A toothed belt pulls each carriage of our soldering robot. A sliding wedge presses the belt into a toothed jaw; your part is the fixed abutment behind that wedge.

Datum: the rail seat, midway between the rails and under the carriage's middle; x along the travel, y across, z up. The wedge is 26 mm long, centred on x = 0. Its back passes through y 17.5 at z 22 and leans 15°, with y growing downwards. The carriage's underside is at z 24, with counterbored holes for M3 screws at x ±8, y 23.5; the screws reach 5.5 mm below it. A rail runs underneath, y 22.5 to 37.5, with its top at z 12.5. Guide blocks stand beyond x ±14.

The belt pulls with up to 120 N, and that pull pushes back on the wedge with no more than as much again. An M3 screw through the carriage draws the wedge up; the thrust that this sets up bears on your part too, even with the belt at rest. Clean, dry indoor use. We need 240 a year, two per robot.

The part has one working face, the 15° slope that the wedge climbs. I make it a short aluminium prism: the section is milled with the piece standing on end, so slope and top come from one clamping and their angle is true. Then it is drilled and tapped.

It is 26 mm long, like the wedge, which leaves 1 mm to the guide block at each end. It starts at z 13.5, 1 mm above the rail, and rises to the carriage at z 24. The back stands at y 28, so 3 mm of metal remains behind the threads.

Two M3 screws clamp it upwards. They must hold the wedge's thrust as well as the belt's push. With friction of 0.15 on both faces of the wedge, the thrust is its screw's pull divided by tan(15° + 8.5°) + 0.15 = 0.585. Tightened to 0.1 N m, the wedge's M3 screw pulls with about 0.1 / (0.2 × 0.003) = 167 N, so the wedge thrusts with 285 N, well over the belt's 120 N.

To hold both, 405 N, by friction at 0.15 the two screws must clamp with 2700 N together, 1350 N each. Tightened to 1 N m they give about 1670 N each. The wedge's screw must stay at 0.1 N m: at 1 N m it would thrust with 2850 N, and the part would slide back in the play of the carriage's holes.

The part in CadQuery (millimetres):

```python
"""Wedge stop."""

import math
import cadquery as cq

RAIL_H = 12.5
BLOCK_H = 24
BELT_W = 15
BELT_Z = 7
CLAMP_L = 26
WEDGE_Y = 17.5
WEDGE_Z = (9.5, BELT_Z + BELT_W)
WEDGE_ANGLE = 15
WEDGE_STOP_Y, WEDGE_STOP_SCREWS = 28, [(-8, 23.5), (8, 23.5)]


def wedge_face(z):
    return (WEDGE_Y + (WEDGE_Z[1] - z) * math.tan(math.radians(WEDGE_ANGLE)), z)


low = RAIL_H + 1
stop = (
    cq.Workplane("YZ")
    .polyline([wedge_face(low), (WEDGE_STOP_Y, low), (WEDGE_STOP_Y, BLOCK_H), wedge_face(BLOCK_H)])
    .close()
    .extrude(CLAMP_L / 2, both=True)
    .faces(">Z")
    .workplane(origin=(0, 0, BLOCK_H))
    .pushPoints(WEDGE_STOP_SCREWS)
    .hole(3)
)

result = stop
```
